An encoder's glass disc and its turn-counting magnet need a carrier on the rear end of a motor shaft that runs at up to 5,000 rpm. Let z = 0 be the shaft's end face, with plus toward the motor. The shaft is 5.47 mm across there and has an M2.5 thread in its end. The disc is 21 mm across with an 8.2 mm bore, lies from z = -2.8 to -1.8, and must be free to shift by about 0.1 mm while it is centred and glued. The ring magnet, 12 by 8 by 1 mm, lies directly behind it, down to z = -3.8. A circuit board begins at z = -4.2. A fixed lamp, 4.7 mm wide and centred 8.5 mm from the axis, comes down to z = -0.7, and from z = 1.5 a fixed base leaves an 8.6 mm hole. The angle must never slip. We make 10,000 motors a year.

Everything here is round and must run true, so the hub is turned: the shaft's side first, then the disc's seat from a collet. Aluminium 6061-T6 is light and does not draw the magnet's field into the hub.

A 5.5 mm bore, 5.5 mm deep, fits over the shaft with 0.03 mm of play for retaining compound, which keeps the angle. An M2.5 screw draws a 1.2 mm web onto the shaft's end. Its head sinks into a 5 mm recess, so nothing stands out toward the board.

The outside is 7.94 mm. That locates the magnet closely, leaves the disc 0.13 mm all round for centring, and passes through the base. A flange of 12 mm by 1.2 mm gives the disc a flat glue face at z = -1.8. It stays inside the lamp, which begins 6.15 mm from the axis.

The part in CadQuery (millimetres):

```python
"""Disc hub. Here z = 0 is its end toward the board, which is the brief's z = -3.8; plus is toward the motor. SHAFT_Z, DISC_Z and DISC_HUB_Z are heights in the whole motor."""

import cadquery as cq

LEAD_IN = 0.3
CLEAR = {2: 2.2, 2.5: 2.7, 3: 3.4}
SHAFT_Z = 18.5
STUB_D = 5.5
DISC_Z = 15.7
DISC_T = 1
TURN_MAGNET_D, TURN_MAGNET_BORE, TURN_MAGNET_T = 12, 8, 1
DISC_HUB_Z, DISC_HUB_L, DISC_FLANGE_T, HEAD_BORE, HEAD_DEEP = DISC_Z - TURN_MAGNET_T, 9.3, 1.2, 5, 2.6


def disc_hub_section():
    pilot, flange, seat, c = (TURN_MAGNET_BORE - 0.06) / 2, DISC_Z + DISC_T - DISC_HUB_Z, SHAFT_Z - DISC_HUB_Z, LEAD_IN
    outside = [(pilot - c, 0), (pilot, c), (pilot, flange), (TURN_MAGNET_D / 2, flange), (TURN_MAGNET_D / 2, flange + DISC_FLANGE_T), (pilot, flange + DISC_FLANGE_T), (pilot, DISC_HUB_L - c), (pilot - c, DISC_HUB_L)]
    inside = [(STUB_D / 2 + c, DISC_HUB_L), (STUB_D / 2, DISC_HUB_L - c), (STUB_D / 2, seat), (CLEAR[2.5] / 2, seat), (CLEAR[2.5] / 2, HEAD_DEEP), (HEAD_BORE / 2, HEAD_DEEP), (HEAD_BORE / 2, 0)]
    return outside, inside


outside, inside = disc_hub_section()
hub = cq.Workplane("XZ").polyline(outside + inside).close().revolve(360, (0, 0, 0), (0, 1, 0))

result = hub
```
